Needed: 300 seals a year for the lid under a robot's base, to keep dust and splashed water out of the motor room. The lid is a 2 mm aluminium sheet, 207 mm long from x = −133 to 74 (origin on the robot's vertical axis), 144 mm wide in front and 108 mm wide behind x = −76, and it rests on a seat 10 mm wide. M4 screws pull it down at (−128, ±32), (−88, ±49), (−5, ±67) and (69, ±40), up to 85 mm apart, until 1 mm is left between lid and seat. Fitters open the lid for repairs and close it again.

A thin lid with screws 85 mm apart can't press hard rubber: it would bow up between them and leak. Closed-cell sponge needs little force and takes up no water. From 1.5 mm it is squeezed to 1 mm, a third of its thickness, so it still touches where the sheet bows slightly.

The ring follows the lid's outer edge and is 10 mm wide, the full width of the seat, which gives soft foam a long path against water. Its eight holes are 4.4 mm, so they slip over the M4 screws and keep the ring in place while the lid is closed. It is laser cut in one piece, without joints in the corners and without a cutting die.

The part in CadQuery (millimetres):

```python
"""Bottom lid gasket."""

import cadquery as cq

SPONGE = (1.5, 1)  # closed-cell sheet, free and fitted; a thin lid presses it all round and bows only slightly

corners = [(-133, -54, 12), (-76, -54, 10), (-66, -72, 12), (74, -72, 22), (74, 72, 22), (-66, 72, 12), (-76, 54, 10), (-133, 54, 12)]  # x, y, radius
rim = 10
screws = [(x, s * y) for x, y in ((-128, 32), (-88, 49), (-5, 67), (69, 40)) for s in (1, -1)]
screw = 4

gasket = cq.Workplane("XY").polyline([(x, y) for x, y, r in corners]).close().extrude(SPONGE[0])
for x, y, r in corners:
    gasket = gasket.edges(cq.selectors.NearestToPointSelector((x, y, SPONGE[0] / 2))).fillet(r)

opening = gasket.faces(">Z").wires().toPending().offset2D(-rim).extrude(-SPONGE[0], combine=False)
holes = cq.Workplane("XY").pushPoints(screws).circle(screw / 2 + 0.2).extrude(SPONGE[0])

result = gasket.cut(opening).cut(holes)
```
